A robot's tool shaft turns up to 168° either way from home. At power-up its controller must know at once which way home lies, from a single slotted light sensor. This part, on top of the shaft, blocks the beam or leaves it free.

Datum: shaft axis at the top shoulder, with the shaft at home; y points to the sensor.

- Shaft: shoulder 11 mm across. On it stands a spigot 8 mm across and 1.3 mm high, with a flat at y = −3.
- An M4 screw presses a 12 mm washer down over the spigot.
- Sensor slot: at x = 6, open towards the shaft from y = 19.5, closed at y = 28.5. It reaches from 1.75 mm below the shoulder to 3.25 mm above it.
- The signal must change at home.
- Speed 300°/s, no outside load. 300 a year.

A narrow flag would mark home but say nothing about the side. Half a disc blocks the beam through 180° on one side and frees it on the other, which covers 168° both ways.

Its straight edge is turned 15° from the y axis, so at home it crosses x = 6 at y = 22.4, inside the slot. The radius is 27 mm. That reaches about 7 mm into the slot and stays at least 1.5 mm off its end.

The part is laser-cut from 1.5 mm stainless sheet, which is opaque and needs no coating. That thickness stands 0.2 mm above the spigot, so the washer clamps the sheet and not the shaft. It also leaves 1.75 mm of air above and below in the slot.

The hole is 8.2 mm with a flat, which sets the vane's angle on the shaft to within 4.5° either way, as the hole has 0.1 mm of play all round. The signal can change that far from home, and between the two it names the wrong side. So the shaft must be held at home and the vane turned in its play until the signal changes, before the screw is tightened. Whatever offset is left must be measured once the screw is tight, and stored in the controller. The half disc has 12° to spare beyond 168°, so it still tells the side at either end. The flat doesn't stop it from being fitted upside down, so the fitter must watch for that. A hub of 8 mm radius keeps metal all round it on the cut-away side.

CAD program (build123d, mm):

```python
"""R vane. Half a disc: the sensor tells on which side of home the head stands, right up to either stop."""

from build123d import *

SHEET = 1.5
VANE_R = 27
VANE_TURN = 15  # the vane's edge lies in the sensor's beam with the shaft at home
VANE_SPIGOT = (8, 1.3)
TOOL_FLAT = 1

with BuildPart() as vane:
    with BuildSketch():
        Circle(VANE_R)
        Rectangle(VANE_R, 2 * VANE_R, rotation=-VANE_TURN, align=(Align.MAX, Align.CENTER), mode=Mode.SUBTRACT)
        Circle(8)
        Circle(VANE_SPIGOT[0] / 2 + 0.1, mode=Mode.SUBTRACT)
        with Locations((0, TOOL_FLAT - VANE_SPIGOT[0] / 2 - 0.1)):
            Rectangle(VANE_SPIGOT[0], 2 * TOOL_FLAT, align=(Align.CENTER, Align.MAX))
    extrude(amount=SHEET)

result = vane.part
```
